Background: a robot's upper arm is a frame of plates, and this one holds the elbow drive. Origin: the shoulder centre, arm hanging; the plate's inside face lies 29 mm outboard.

1. Elbow axis 340 below. The drive comes from inside: pilot 56 mm, flange 70 mm, eight M3 screws on a 62 mm circle, in pairs 15° either side of each diagonal. Its back stands out through the plate. Its 4.5 mm cable comes down inside the frame and crosses to that back 282 below, on the centre line.
2. Top plate: underside 95 below, two M4 screws coming down 33 outboard, at ±27 fore and aft.
3. Cross-tie inside, 236 below: M4 threads in its end at ±27. Below it, the inboard side belongs to the forearm.
4. Outer cover: M4 screws at 122 and 222 below, on the centre line.
5. Covers leave 40 mm fore and aft of the centre line.
6. Worst load: arm level with this plate lying flat, 2.5 kg held 356 mm beyond the elbow, and a 0.8 kg forearm centred 200 mm beyond it. Elbow torque peaks at 64 N m.
7. Four a year.

Below the tie this plate holds the elbow alone, so it is sized as a cantilever. It is milled from both faces of 8 mm 7075-T6 plate. The thickness also gives the M3 threads of the drive enough depth, and takes the top plate's M4 threads in its edge with 2 mm of metal either side.

The plate is 68 mm wide and ends in a 37 mm radius round the elbow, which leaves metal outside the ring of screws. 30 mm fillets blend the two.

Two windows, 46 mm wide, save weight, and the lower one lets the drive's cable through. Beside the lower one only 2 × 11 mm remains. With the arm level and the plate flat, that section carries 24.5 × 0.437 + 7.8 × 0.281 = 13 N m, which gives 13,000 / 235 = 55 MPa. The elbow's own torque acts in the plate's plane, where it is far stiffer.

The bridges between and above the windows hold the cover's threads, and the tie's screw heads are sunk.

CAD program (build123d, mm):

```python
"""Arm outer plate."""

import math
from typing import NamedTuple
from build123d import *

UPPER_ARM = 340
LEAD_IN = 0.3
PLATE = 8
PITCH = {2.5: 0.45, 3: 0.5, 4: 0.7, 5: 0.8, 6: 1, 8: 1.25}
CLEARANCE = {2.5: 2.9, 2.9: 3.4, 3: 3.4, 4: 4.5, 5: 5.5, 6: 6.6, 8: 9}
CAP_HEAD = {2.5: 4.5, 2.9: 5.5, 3: 5.5, 4: 7, 5: 8.5, 6: 10, 8: 13}
CAP, BUTTON, SUNK, TAPPING = "ISO4762", "ISO7380", "ISO10642", "TAPPING"  # machine screws and plain nuts go on with medium threadlocker


class Gear(NamedTuple):
    """A flat strain-wave set on its crossed-roller output bearing."""

    size: int
    ring: float  # outside of bearing and circular spline
    circle: float  # of the twelve screws through both
    screw: float
    head: float  # where their heads bear
    nose: float  # the output's pilot
    out_circle: float
    out_screw: float
    out_count: int
    bearing: float  # length of the bearing
    cup: float  # length of the flexspline
    spline: float  # width of the teeth
    pitch: float  # pitch diameter
    flex_circle: float
    flex_bore: float  # centres the flexspline on the output
    wave_bore: float  # centres the wave generator on its shaft
    wave_circle: float  # of its four M3

    @property
    def back(self):
        return self.bearing + self.cup

    @property
    def flange(self):
        """Diameter, front and back of the shaft's flange that carries the wave generator."""
        return self.wave_circle + 9, self.back - 0.5 - WAVE_FLANGE, self.back - 0.5


G20 = Gear(20, 70, 62, 3, 5.4, 46, 34, 4, 6, 14, 14, 6, 51, 24, 16, 20, 26)
RING_SCREWS = 12
WAVE_FLANGE = 3
MOUNT = 36
MOTOR_D = 56
CHEEK_R = 38
CABLE_SLOT = 14  # width of a cable slot; this plate has none
ARM_YAW_OUT = -51
ELBOW_OUT = -7
ARM_R = 34
ARM_TIE_Z = -236
X = Vector(1, 0, 0)
Z = Vector(0, 0, 1)


def aim(point, way, x_dir=None):
    """A place at the point whose z looks along the way."""
    return Plane(origin=point, x_dir=x_dir, z_dir=way).location


def spoke(radius, angle, z=0):
    return Vector(radius * math.cos(math.radians(angle)), radius * math.sin(math.radians(angle)), z)


def outline(points, radius=0, plane=Plane.XY):
    with BuildSketch(plane) as sketch:
        Polygon(*(points if turning(points) > 0 else points[::-1]), align=None)
        if radius:
            fillet(sketch.vertices(), radius)
    return sketch.sketch


def turning(points):
    return sum(a[0] * b[1] - a[1] * b[0] for a, b in zip(points, [*points[1:], points[0]]))


def half_section(*corners, edge=LEAD_IN):
    """The section of a turned piece from (diameter, z) corners, with every square outside edge chamfered."""
    points, broken = [Vector(d / 2, z) for d, z in corners], []
    sense = turning(corners)
    for before, point, after in zip([points[-1], *points], points, [*points[1:], points[0]]):
        a, b = point - before, after - point
        if edge and point.X and abs(a.dot(b)) < 1e-9 and a.cross(b).Z * sense > 0 and min(a.length, b.length) > 2.2 * edge:
            broken += [point - a.normalized() * edge, point + b.normalized() * edge]
        else:
            broken.append(point)
    return outline([(p.X, p.Y) for p in broken], plane=Plane.XZ)


def spun(*corners, edge=0):
    with BuildPart() as tool:
        revolve(half_section(*corners, edge=edge), Axis.Z)
    return tool.part


def cut(tool, *places):
    add([place * tool for place in places], mode=Mode.SUBTRACT)


def bore(d, z0, z1, *places, lead=0):
    """A round hole from z0 to z1 along each place's z; lead chamfers its mouth, at z0."""
    mouth = [(d + 2 * lead, z0), (d, z0 + math.copysign(lead, z1 - z0))] if lead else [(d, z0)]
    cut(spun((0, z0), *mouth, (d, z1), (0, z1)), *(places or [Pos()]))


def side_plane(x):
    """Sketch in (y, z); extrudes toward +x."""
    return Plane.YZ.offset(x)


class Bolts(NamedTuple):
    """Like screws. A spot lies under a head, with z away from the tip; the thread takes hold after the grip; sink is the counterbore."""

    kind: str
    d: float
    length: float
    grip: float
    spots: list
    sink: float = 0

    @property
    def name(self):
        label = {CAP: "Cap screw M", BUTTON: "Button screw M", SUNK: "Countersunk screw M", TAPPING: "Tapping screw "}[self.kind]
        return f"{label}{self.d:g}x{self.length:g}"

    @property
    def well(self):
        return math.ceil(2 * (1.9 * self.d if self.kind == BUTTON else CAP_HEAD[self.d]) + 1) / 2

    def at(self, *places):
        return self._replace(spots=[place * spot for place in places for spot in self.spots])


def bolts(kind, d, length, grip, way, points, sink=0):
    return Bolts(kind, d, length, grip, [aim(point, way) for point in points], sink)


def bolt_circle(kind, d, length, grip, way, circle, z, angles, sink=0):
    return bolts(kind, d, length, grip, way, [spoke(circle / 2, angle, z) for angle in angles], sink)


def round_the_clock(count, start=0):
    return [start + k * 360 / count for k in range(count)]


def holes(*sets):
    """Clearance holes, with their counterbores or countersinks."""
    for b in sets:
        clear = CLEARANCE[b.d]
        if b.kind == SUNK:
            head = [(0, 0), (2.24 * b.d + 0.2, 0), (clear, (clear - 2.24 * b.d - 0.2) / 2)]
        else:
            head = [(0, b.sink), (b.well, b.sink), (b.well, 0), (clear, 0)] if b.sink else [(0, 0), (clear, 0)]
        cut(spun(*head, (clear, -b.grip), (0, -b.grip)), *b.spots)


def threads(*sets, through=0):
    """Tapped holes, five pitches deeper than their screws reach, or through so much; pilot holes for tapping screws."""
    for b in sets:
        d, spare = (2.3, 1.5) if b.kind == TAPPING else (b.d, 5 * PITCH[b.d])
        bore(d, -b.grip, -b.grip - through if through else -b.length - spare, *b.spots)


def ring_bolts(gear, length, grip, keep=lambda k: True):
    angles = [angle for k, angle in enumerate(round_the_clock(RING_SCREWS)) if keep(k)]
    return bolt_circle(CAP, gear.screw, length, grip - gear.head, -Z, gear.circle, gear.head, angles)


MOUNT_BOLTS = ring_bolts(G20, 35, MOUNT, lambda k: k % 3)  # draw the drive onto this plate


def drive_seat(place):
    """Pilot bore and threads for a coaxial drive."""
    bore(MOTOR_D, MOUNT, MOUNT + PLATE, place, lead=LEAD_IN)
    threads(MOUNT_BOLTS.at(place), through=PLATE)


def windows(x, *slots, ways=()):
    """Lightening windows in a side plate, each as middle z, width, height; ways are cable slots, each from one z to another."""
    with BuildSketch(side_plane(x)) as sketch:
        for z, width, height in slots:
            with Locations((0, z)):
                RectangleRounded(width, height, 9)
        for z0, z1 in ways:
            with Locations((0, (z0 + z1) / 2)):
                Rectangle(CABLE_SLOT, abs(z1 - z0))
    extrude(sketch.sketch, PLATE, mode=Mode.SUBTRACT)


ELBOW_DRIVE = aim((ELBOW_OUT, 0, -UPPER_ARM), X, Z)
ARM_TOP = ARM_YAW_OUT - MOUNT
ARM_PLATE_X = ELBOW_OUT + MOUNT
ARM_TOP_BOLTS = bolts(CAP, 4, 12, 3.5, Z, [(x * (ARM_PLATE_X + PLATE / 2), y, ARM_TOP - 4.5) for x in (1, -1) for y in (-27, 27)], sink=5)


def arm_bolts(side):
    return bolts(CAP, 4, 12, 3.5, X * side, [(side * (ARM_PLATE_X + 3.5), y, ARM_TIE_Z) for y in (-27, 27)], sink=5)


def arm_cover_bolts(side):
    return bolts(CAP, 4, 10, 3, X * side, [(side * (ARM_PLATE_X + PLATE + 3), 0, z) for z in (-122, -222)], sink=40)


with BuildPart() as plate:
    with BuildSketch(side_plane(ARM_PLATE_X)) as sketch:
        with Locations((0, ARM_TOP - PLATE)):
            Rectangle(2 * ARM_R, UPPER_ARM + ARM_TOP - PLATE, align=(Align.CENTER, Align.MAX))
        with Locations((0, -UPPER_ARM)):
            Circle(CHEEK_R - 1)
        fillet(sketch.vertices().filter_by(lambda v: -UPPER_ARM < v.Y < 30 - UPPER_ARM), 30)
    extrude(amount=PLATE)
    windows(ARM_PLATE_X, (-172, 46, 78), (-273, 46, 46))
    drive_seat(ELBOW_DRIVE)
    holes(arm_bolts(1))
    threads(ARM_TOP_BOLTS)
    threads(arm_cover_bolts(1), through=PLATE)

result = plate.part
```
